Under a 1.5 kg ball camera, 143 mm across, eight rubber damping balls take out fine vibration, and this piece spreads the camera's load onto them. The balls are 18 mm across, stand on a 30 mm radius at 22.5 degrees and every 45 degrees after it, and have M3 threads in their tops; in the centre a 30 mm wide stem, cut to length to suit, is held by a 1/4-20 screw from below, and the camera's centre ends up about 116 mm above the plate. Nothing should show beyond the camera's outline, sideways jolts reach 1 g, and 40 are needed a year.

The plate only has to bridge from a central stem to a ring of balls, so it is a flat disc of 6061, laser-cut and drilled. At 78 mm across it just covers the balls, 2 × (30 + 9), and stays well inside the camera's 143 mm outline.

A 1 g jolt gives 1.5 × 9.81 × 116 = 1.7 N m, about half of it on each side of the stem. Across the 72 mm wide section at the stem's edge, 4 mm of thickness keeps that under 5 MPa.

The eight M3 screws are countersunk, so the top stays flat. Their heads take 1.9 mm of the thickness and leave 2.1 mm under them. The 6.6 mm centre hole lets the camera's screw pass freely and clamp the stem.

CAD program (CadQuery, mm):

```python
"""Camera plate."""

import cadquery as cq

BALLS = 8
BALL_R = 30
CAMERA_PLATE_D, CAMERA_PLATE_T = 78, 4
CLEAR = {2.5: 2.9, 3: 3.4, 4: 4.5, 5: 5.5, 6: 6.6, 8: 9, 10: 10.5}


def countersunk(plate, m):
    """A clearance hole for an ISO 10642 head."""
    return plate.cskHole(CLEAR[m], 2 * 1.12 * m, 90)


plate = (
    cq.Workplane("XY")
    .circle(CAMERA_PLATE_D / 2)
    .extrude(CAMERA_PLATE_T)
    .faces(">Z")
    .workplane()
    .hole(CLEAR[6])
)
plate = countersunk(
    plate.faces(">Z").workplane().polarArray(BALL_R, 22.5, 360, BALLS), 3
)

result = plate
```
